A pool cleaner's pump needs a rotor that moves 13.5 m³/h upward at 3,000 rpm for no more than 0.18 N m, driven without contact by a magnet inside a closed nose. Heights count from the collar on its fixed 6 mm spindle: the rotor holds a ring magnet of 37 × 28.5 × 20 mm between −40 and −20 mm, and two flanged bushes (8 mm outside, 6 long, flange 12 × 1), the lower flange resting on the collar and a clip sitting at +18.3 mm. The nose, 26.5 mm across, rises inside the magnet to −14 mm, and a 12 mm spigot goes on to −2 mm; the duct round the blades has an 80 mm bore, and there is room from −44 to +40 mm. Make 4,000 a year, for chlorinated water with fine grit.

Since the magnet must surround the nose, the hub becomes a bell, 42 mm across at its foot. Its wall there is 2.2 mm thick round the ring's seat, and a shoulder stops the ring at its height.

Three blades of 77 mm diameter leave 1.5 mm to the duct. Each rises 5 mm over 40 degrees, a pitch of 45 mm. At 3,000 rpm this advances 2.25 m/s, against about 1.0 m/s of mean flow past the hub. The blades are up to 2.4 mm thick and thin to 1.1 mm at their edges.

They cover only 120 of 360 degrees and never overlap, so a mould can open along the axis, with its parting climbing along each blade. Glass-filled PBT is stiff and takes up little water. The bush seats are cored from both ends, then reamed in line.

The model, in build123d:

```python
"""Propeller. The top of the spindle's collar, from which the brief counts heights, lies at z = 270 here."""

import functools
import math
from build123d import *

DRAFT, FINE_DRAFT, SHUT_DRAFT = 1, 0.6, 3  # the last for edges along which a mould's halves shut on each other
CORNER_R = 1.5
BUSH_T = 1
SPIGOT_TOP = 268
RING_Z = 230
RING_H = 20
OUTER_RING = (28.5, 37)
BELL_D, BELL_Z, BELL_TOP, BEARING_TOP = 42, 229, 274, 287
PROP_D, BLADES, BLADE_SWEEP, BLADE_RISE, BLADE_Z = 77, 3, 40, 5, 259  # a pitch of 45 takes the motor's 0.18 N m near 3000 rpm; each of the cleaner's two jets passes 13.5 m3/h and presses with 7.5 N
BLADE_T = (1.1, 2, 2.4, 2.4, 2, 1.5, 1.1)  # from the leading edge back
SPINDLE_COLLAR_T = 2
PROP_BUSH_OD = 8
LOW = (Align.CENTER, Align.CENTER, Align.MIN)


def lean(height, angle):
    return height * math.tan(math.radians(angle))


def pins(places, d, z0, z1, draft=FINE_DRAFT):
    """Bosses or core pins that are d across at z0 and narrow toward z1."""
    with BuildPart() as part:
        with Locations(*[(x, y, z0) for x, y in places]):
            Cone(d / 2, d / 2 - lean(abs(z1 - z0), draft), abs(z1 - z0), rotation=(0 if z1 > z0 else 180, 0, 0), align=LOW)
    return part.part


def inside_corners(part, longer=0.0):
    """The edges, over that length, in which two faces meet in a sharp inside corner."""
    first, corners = {}, []
    for face in part.faces():
        for edge in face.edges().filter_by(lambda e: e.length > longer):
            shared, other = first.setdefault(edge, (edge, face))
            if other is not face:
                a, b = other.normal_at(shared @ 0.5), face.normal_at(shared @ 0.5)
                if a.get_angle(b) > 50 and a.cross(b).dot(shared % 0.5) < 0:
                    corners.append(shared)
    return ShapeList(corners)


def blade_sweep(r0, r1, under=False):
    """The three blades; or, under, all that lies below their middle surfaces, down past the bell and widening that way."""
    with BuildPart() as part:
        last = len(BLADE_T) - 1
        for k, thickness in enumerate(BLADE_T):
            z = BLADE_Z + BLADE_RISE * k / last
            with BuildSketch(Plane(Rot(0, 0, BLADE_SWEEP * k / last) * Pos(0, 0, z) * Rot(90 + under * DRAFT * (k - last / 2), 0, 0))):
                foot, top = (BELL_Z - 2 - z, 0) if under else (-thickness / 2, thickness / 2)
                Polygon((r0, foot), (r1 + under * lean(-foot, SHUT_DRAFT), foot), (r1, top), (r0, top), align=None)
        loft()
    return [Rot(0, 0, k * 360 / BLADES) * part.part for k in range(BLADES)]


@functools.cache
def make_propeller(reamed=True):
    bell, seat, roof, bore = BELL_D / 2, OUTER_RING[1] / 2 + 0.05, SPIGOT_TOP + SPINDLE_COLLAR_T + BUSH_T, PROP_BUSH_OD / 2
    shoulder = RING_Z + RING_H
    with BuildPart() as blades:
        add(blade_sweep(bell - 2, PROP_D / 2 + 1))
        Cylinder(PROP_D / 2, BELL_TOP, align=LOW, mode=Mode.INTERSECT)
    with BuildPart() as pads:  # under each blade the bell's draft is turned round
        add(blade_sweep(bell - 1.5, bell + 3, under=True))
        add(pins([(0, 0)], BELL_D + 0.4 + 2 * lean(BELL_TOP - BELL_Z, DRAFT), BELL_TOP, BELL_Z, DRAFT), mode=Mode.INTERSECT)
    with BuildPart() as propeller:
        with BuildSketch(Plane.XZ):
            neck = bell - lean(BELL_TOP - BELL_Z, DRAFT)
            Polygon((seat + 0.22, BELL_Z), (bell, BELL_Z), (neck, BELL_TOP - 1.5), (neck - 1.5, BELL_TOP), (bore + 3, BELL_TOP), (bore + 2.6, BEARING_TOP), (bore + 0.3, BEARING_TOP), (bore - 0.3, BEARING_TOP - 0.6), (bore - 0.5, (roof + BEARING_TOP) / 2), (bore - 0.3, roof + 0.6), (bore + 0.3, roof), (seat - 1.2, roof), (seat - 0.9, shoulder), (seat, shoulder), align=None)
        revolve(axis=Axis.Z)
        fillet(inside_corners(propeller.part).filter_by(lambda e: e.center().Z > shoulder + 1), CORNER_R)
        add([blades.part, pads.part])
        if reamed:
            Cylinder(bore, BEARING_TOP, align=LOW, mode=Mode.SUBTRACT)
    return propeller.part


result = make_propeller()
```
